This cover closes the space between two breakers, over a transfer switch's motor, cam and mains boards. Dry cabinet, IP20, 30,000 a year. From the handle's axis (x across, y toward the supplies) and the panel (z), in mm:
- Breaker faces: x ±35. They enter last, 5 above deck at y -6 to 24.
- Deck: z 11, M3 threads at ±39.5, -2 and 20. Below y -43.6 the base drops to z 1.5.
- Cam: 61, its 17 hub turning through the front. Handle from z 95.7.
- Arms at x ±33 swing about z 71.5: 12 along y, 14.2 up, 8.4 down. Hoods from x ±34.6 cover them and close the sides above the breakers.
- Lamps, 3: ±24.5, -47.7; ±21, 50.5. Selector, 19 x 12.7: 0, 43.5.
- Board fronts: z 75.8, screws ±27.5, -39; z 71.6, screws ±27.5, 37 and 57.
- Plug: 30.4 wide, z 74 to 89, seated at y -51.
- Four wire bundles tie to the sides; leads cross the deck at y 9.

One shell has to clear a turning cam, let two arms in from the sides and hold live boards. Injection moulding gives posts, windows and lugs in one piece; ABS V0 resists burning. Walls are 2 mm with 0.5° draft, which still leaves 1.8 mm beside the cam.

- **Lugs:** 2.2 mm thick. With a 2.4 mm screw head they take 4.6 of the 5 mm under the breakers, which then hide the screws.
- **Side windows:** 27.5 x 26 mm, at least 1.5 mm clear of the arms' swing.
- **Hub hole:** 17.9 mm, about 0.4 mm clear all round.
- **Posts:** they hang from the front, so the boards come off with the cover.
- **Tie points:** pairs of slots, with a 0.8 mm recess that keeps each strap clear of the breaker.
- **Rim:** 5 mm high notches let the leads pass over the deck.

Slides form the plug's window and the side openings.

The model, in build123d:

```python
"""Cover. Here the handle's axis stands at y -11, not at 0; z counts from the panel."""

from math import radians, tan
from build123d import *

DRAFT = 0.5
CUT = Mode.SUBTRACT
SHEET = 1.5
BASE_L = 137
RISER_Y = 54.6
DECK = 11
RAIL_H = 5
WALL = 2
COVER_W, FRONT, REAR, TOP, SEAM_Y = 70, -66.3, 53.8, 95, 21.4
AXIS_Y = -11  # handle, cam and motor
BAY_W, BAY_Y, BAY_Z = 34, -62, 74  # recess for the signal plug
PANEL, PANEL_Y, SELECTOR_Y = (64, 27.5), 36.3, 32.5
FRONT_LAMP, REAR_LAMP = (24.5, -58.7), (21, 39.5)
PLUG_W = 30.4
BOARD, SIGNAL_Z, CONTROL_Z = 1.6, 74.2, 70
SIGNAL_POSTS = [(x, -50) for x in (-27.5, 27.5)]
CONTROL_POSTS = [(x, y) for x in (-27.5, 27.5) for y in (26, 46)]
HUB_D = 17
TIE_SLOT, TIE_BAR, TIE_RECESS = (2.4, 4), 4, 0.8  # two slots and the bar between them, in the cover's sides
COVER_TIES = {"normal": (-1, 38, 52), "backup": (1, 38, 52), "drive": (-1, 28, 37), "signal": (-1, -43, 46)}  # side, y, z: behind the breakers
POLE_Y = -2
TOGGLE = Vector(-9, 60.5)
LUGS = (-11, 11)
LUG_X = 39.5
TOGGLE_Z = DECK + TOGGLE.Y
WIRE_NOTCH = [(POLE_Y + y, DECK + z) for y, z in ((-6, 0), (-4, RAIL_H), (4, RAIL_H), (6, 0))]  # flared, to gather a sensing lead
SKIRT_STEP = [(-RISER_Y - 1.2, 0), (-RISER_Y - 0.2, DECK), *WIRE_NOTCH, (BASE_L, DECK), (BASE_L, 0)]
ARM_WINDOW = (AXIS_Y - 13.5, AXIS_Y + 14, TOGGLE_Z - 10, TOGGLE_Z + 16)
PLUG_WINDOW = (-PLUG_W / 2 - 0.25, PLUG_W / 2 + 0.25, FRONT, BAY_Y + 3, BAY_Z, 84.6)


def rect(x0, x1, y0, y1, mode=Mode.ADD):
    with Locations(((x0 + x1) / 2, (y0 + y1) / 2)):
        return Rectangle(abs(x1 - x0), abs(y1 - y0), mode=mode)


def box(x0, x1, y0, y1, z0, z1, mode=Mode.ADD):
    with Locations(((x0 + x1) / 2, (y0 + y1) / 2, (z0 + z1) / 2)):
        Box(abs(x1 - x0), abs(y1 - y0), abs(z1 - z0), mode=mode)


def discs(d, *centres, mode=Mode.ADD):
    with Locations(*centres):
        Circle(d / 2, mode=mode)


def outline(*points, mode=Mode.ADD):
    """A polygon through the points, whichever way round they run."""
    area = sum(Vector(a).cross(Vector(b)).Z for a, b in zip(points, points[1:] + points[:1]))
    return Polygon(*(points if area > 0 else points[::-1]), align=None, mode=mode)


def lug_screws():
    return [(x, POLE_Y + y) for x in (-LUG_X, LUG_X) for y in LUGS]


def cover_side(z):
    return COVER_W / 2 - (z - SHEET) * tan(radians(DRAFT))


def tie_slots():
    with GridLocations(TIE_BAR + TIE_SLOT[0], 0, 2, 1):
        RectangleRounded(*TIE_SLOT, 0.7)


def tie_opening(side, y, z):
    """Two slots through a side of the cover, and the recess in which the strap lies behind their bar."""
    wall = Plane((side * cover_side(z), y, z), (0, 1, 0), (side, 0, 0))
    with BuildPart() as opening:
        with BuildSketch(wall.offset(-WALL - 0.5)):
            tie_slots()
        with BuildSketch(wall.offset(-TIE_RECESS)):
            Rectangle(TIE_BAR + TIE_SLOT[0], TIE_SLOT[1])
        extrude(amount=3 * WALL)
    return opening.part


def lamp_places():
    return [(side * x, y) for x, y in (FRONT_LAMP, REAR_LAMP) for side in (-1, 1)]


side, roof = COVER_W / 2, TOP - WALL
with BuildPart() as cover:
    with BuildSketch(Plane.XY.offset(SHEET)):
        with Locations((0, (FRONT + REAR) / 2)):
            RectangleRounded(COVER_W, REAR - FRONT, 2)
    extrude(amount=TOP - SHEET, taper=DRAFT)
    fillet(cover.edges().group_by(Axis.Z)[-1], 1)
    with BuildSketch(Plane.XY.offset(SHEET)):
        with Locations((0, (FRONT + REAR) / 2)):
            RectangleRounded(COVER_W - 2 * WALL, REAR - FRONT - 2 * WALL, 1.5)
    extrude(amount=roof - SHEET, taper=DRAFT, mode=CUT)
    # The skirt steps over the deck and the sensing leads
    with BuildSketch(Plane.YZ):
        outline(*SKIRT_STEP)
    extrude(amount=COVER_W, both=True, mode=CUT)
    # Recess and window of the signal plug
    with BuildSketch(Plane.XY.offset(BAY_Z - WALL)):
        rect(-BAY_W / 2 - WALL + 0.4, BAY_W / 2 + WALL - 0.4, FRONT + 1.5, BAY_Y + WALL - 0.4)
    extrude(amount=roof + 0.5 - BAY_Z + WALL, taper=-DRAFT)
    with BuildSketch(Plane.YZ):
        outline((BAY_Y, 86), (BAY_Y + 1.8, 86), (BAY_Y + 8.3, roof + 0.5), (BAY_Y, roof + 0.5))
    extrude(amount=BAY_W / 2 + WALL - 0.3, both=True)
    with BuildSketch(Plane.XY.offset(TOP)):
        rect(-BAY_W / 2, BAY_W / 2, FRONT - 2, BAY_Y + 0.1)
    extrude(amount=BAY_Z - TOP, taper=DRAFT, mode=CUT)
    with BuildSketch(Plane.XY.offset(TOP)):
        rect(-BAY_W / 2, BAY_W / 2, FRONT - 2, BAY_Y + 6)
    with BuildSketch(Plane.XY.offset(88.5)):
        rect(-BAY_W / 2 + 0.2, BAY_W / 2 - 0.2, FRONT - 2, BAY_Y)
    loft(mode=CUT)
    box(*PLUG_WINDOW, CUT)
    # Slot pattern round the handle, seam and label field
    with BuildSketch(Plane.XY.offset(TOP)):
        for n in range(-4, 5):
            across = n * 3
            inner, outer = (28.6**2 - across**2) ** 0.5, 40.6 - abs(across)
            with Locations((0, AXIS_Y)), PolarLocations(0, 4, 45), Locations(((inner + outer) / 2, across)):
                SlotCenterToCenter(outer - inner, 1.5)
        rect(-side, side, SEAM_Y - 0.5, SEAM_Y + 0.5)
    extrude(amount=-0.6, mode=CUT)
    for x in (-1, 1):
        with BuildSketch(Plane.XZ.offset(-SEAM_Y)):
            outline((x * (side - 0.6), DECK), (x * (side - 1.4), TOP), (x * (side + 1), TOP), (x * (side + 1), DECK))
        extrude(amount=0.5, both=True, mode=CUT)
    box(-PANEL[0] / 2, PANEL[0] / 2, PANEL_Y - PANEL[1] / 2 + 0.2, PANEL_Y + PANEL[1] / 2, TOP - 0.4, TOP, CUT)
    with BuildSketch(Plane.XY.offset(TOP)):
        discs(HUB_D + 0.9, (0, AXIS_Y))
        discs(3.2, *lamp_places())
        with Locations((0, SELECTOR_Y)):
            Rectangle(19.2, 12.9)  # cut-out of a 21 x 15 rocker switch
    extrude(amount=-WALL, mode=CUT)
    # Posts of the boards, windows for the arms, tie points, lugs that lie under the breakers
    for posts, z in ((SIGNAL_POSTS, SIGNAL_Z + BOARD), (CONTROL_POSTS, CONTROL_Z + BOARD)):
        with BuildSketch(Plane.XY.offset(roof)):
            discs(6.2, *posts)
        extrude(amount=z - roof, taper=DRAFT)
        with BuildSketch(Plane.XY.offset(z)):
            discs(2.4, *posts)
        extrude(amount=roof - z, taper=DRAFT, mode=CUT)
    box(-side, side, *ARM_WINDOW, CUT)
    add([tie_opening(*place) for place in COVER_TIES.values()], mode=CUT)
    with BuildSketch(Plane.XY.offset(DECK)):
        for x, y in lug_screws():
            rect(x * (side - 1) / LUG_X, x * (LUG_X + 3.3) / LUG_X, y - 4, y + 4)
        discs(3.4, *lug_screws(), mode=CUT)
    extrude(amount=2.2)

result = cover.part
```
